A handle's horizontal shaft must turn an upright drive by the same 90 degrees. Two identical gears do it, one pinned to the shaft, one free on an upright post. Distances along each axis are from the point where the axes cross.

- Shaft and post: 20 mm.
- Close to each axis, neighbours leave 31 to 48 mm. The shaft's 6 mm cross pin is at 41 mm.
- The upright gear drives a plate below it through two hardened 12 mm pins, at 33 mm radius and 200 degrees apart. They stand between 39.5 and 48 mm. The gear needs 53 degrees of play between them.
- The frame's underside is 24 mm above the shaft's axis. Seen from the front, the shaft's gear meshes straight below and turns anticlockwise.
- Worst load: 115 N m, with the drive jammed.
- Slow, greased, indoors.
- 3,000 a year.

Only 90 degrees of travel is used, so each gear is a sector. Of the 200 degrees between the pins, 53 are play and 21 go to the pins' own width, which leaves 126 for the gear. That is seven teeth of a 20-tooth gear. Five pass in a stroke, and two are spare for overlap. On the shaft, the sector's rim rises at most 20 mm above the axis, under the frame at 24 mm. A full gear would hit it.

Module 4 gives strong teeth. At the mean radius, 115 N m / 0.034 m = 3.4 kN. On one tooth's tip, that bends the root with about 240 MPa.

The sector's flat ends push the round pins along a line, which would dent soft steel. I therefore use 42CrMo4 hardened to 42 HRC.

Investment casting forms teeth, ends and the 34 mm hub together, so no teeth are cut. The bore is ground to 20.1 mm after hardening. Both gears have the cross hole, so one part serves both places.

The part in CadQuery (millimetres):

```python
"""Mitre gear. A sector with its cone's apex at the origin. One is pinned to the shaft; the other's ends push the drive plate's dogs."""

from math import cos, pi, sin
import cadquery as cq

CROSS_PIN = 6
MODULE, TEETH, CUT_TEETH, GEAR_FACE = 4, 20, 7, 16
GEAR_TOE, GEAR_PIN, GEAR_BACK, GEAR_HUB, GEAR_BORE = 31, 41, 48, 34, 20.1
SECTOR = 360 / TEETH * CUT_TEETH

pitch_r = MODULE * TEETH / 2
cone, tip, root = pitch_r / sin(pi / 4), MODULE, -1.25 * MODULE
rim, floor = pitch_r + tip * cos(pi / 4), -pitch_r + root * sin(pi / 4)


def tooth_section(size):
    plane = cq.Plane(origin=(0, size * pitch_r, -size * pitch_r), xDir=(1, 0, 0), normal=(0, -1, 1))
    flank = [(half * size, up * size) for half, up in ((3.85, root - 1), (3, 0), (1.3, tip))]
    other = [(-x, y) for x, y in flank]
    return (
        cq.Workplane(plane)
        .moveTo(*flank[0])
        .threePointArc(flank[1], flank[2])
        .lineTo(*other[2])
        .threePointArc(other[1], other[0])
        .close()
        .val()
    )


sections = [tooth_section(size) for size in (1 - GEAR_FACE / cone, 1.2)]
tooth = cq.Workplane(obj=cq.Solid.makeLoft(sections, True)).intersect(
    cq.Workplane("XY", origin=(0, 0, floor - 1)).circle(rim).extrude(pitch_r)
)

root_r = pitch_r + root * cos(pi / 4)
gear = (
    cq.Workplane("XZ")
    .polyline([
        (0, -GEAR_BACK),
        (rim, -GEAR_BACK),
        (rim, floor),
        (root_r, floor),
        (root_r * GEAR_TOE / -floor, -GEAR_TOE),
        (0, -GEAR_TOE),
    ])
    .close()
    .revolve(SECTOR, (0, 0, 0), (0, 1, 0))
    .rotate((0, 0, 0), (0, 0, 1), 90 - SECTOR / 2)
)
for i in range(CUT_TEETH):
    angle = 180 / TEETH - SECTOR / 2 + i * SECTOR / CUT_TEETH
    gear = gear.union(tooth.rotate((0, 0, 0), (0, 0, 1), angle))

hub = cq.Workplane("XY", origin=(0, 0, -GEAR_BACK)).circle(GEAR_HUB / 2).extrude(GEAR_BACK - GEAR_TOE)
bore = cq.Workplane("XY", origin=(0, 0, -GEAR_BACK)).circle(GEAR_BORE / 2).extrude(pitch_r)
cross_pin = cq.Workplane("YZ", origin=(0, 0, -GEAR_PIN)).circle(CROSS_PIN / 2).extrude(GEAR_HUB, both=True)

result = gear.union(hub).cut(bore).cut(cross_pin)
```
